When the lift in a PCR instrument rises, its shutter closes the upper part of a slot in the case. A gap opens below the shutter, and this part has to cover it. Heights are from the lift's top face, y from the lift's axis, x towards the case wall, in mm.
- Slot: y = -130 to 178. With the lift down, the wall below the slot ends at height -1.5. The lift rises 40.
- Lift: upright faces at x = 113, with M4 threads at y = -90 and 84, height -5.
- Shutter: its inner face is at x = 118 and its lower edge at height 0. It can be pushed down 29 in front of this part.
- A drawer slides out over the lift's top face.
- From y = 190 a ledge of the case is in the way.
- It is visible through the slot and wiped with 70% ethanol.
- 500 a year.

With the lift up, the gap from the shutter's edge to the wall is 40 + 1.5 = 41.5 mm. A flat strip 44 mm high covers all but 0.5 mm of it. It starts 0.5 mm below the lift's top, so the drawer slides over it, and still laps 3 mm behind the wall.

It is 320 mm long, 6 mm past the slot at each end, and stops 6 mm short of the ledge.

Only 5 mm lie between the lift's face and the shutter. Sheet of 1.5 mm and a 2.2 mm button head take 3.7 mm, so the shutter can still sink past. A fold towards the shutter would use up that space. The strip carries nothing but its own 1.6 N (320 x 44 x 1.5 mm of steel), so it needs no stiffening.

I laser cut it from DC01, which needs no tool, and powder coat it, because bare steel would rust. Two 4.5 mm holes take the screws.

CAD program (CadQuery, mm):

```python
"""Apron. Closes the slot below the raised shutter.

Here x = 0 is the lift's upright face, at x = 113 in the brief; y and heights are the brief's.
"""

import cadquery as cq

SHEET = 1.5
SLOT_Y = (70, 378)
BLOCK_Y = 200
SLAB = 10
STROKE = 40
APRON_ROWS = (-90, 84)
CLEAR = {3: 3.4, 4: 4.5, 5: 5.5, 6: 6.6}

apron = (
    cq.Workplane("YZ")
    .moveTo(sum(SLOT_Y) / 2 - BLOCK_Y, -0.5 - (STROKE + 4) / 2)
    .rect(SLOT_Y[1] - SLOT_Y[0] + 12, STROKE + 4)
    .extrude(SHEET)
    .edges("|X")
    .fillet(2)
)

apron = apron.cut(
    cq.Workplane("YZ")
    .pushPoints([(y, -SLAB / 2) for y in APRON_ROWS])
    .circle(CLEAR[4] / 2)
    .extrude(SHEET)
)

result = apron
```
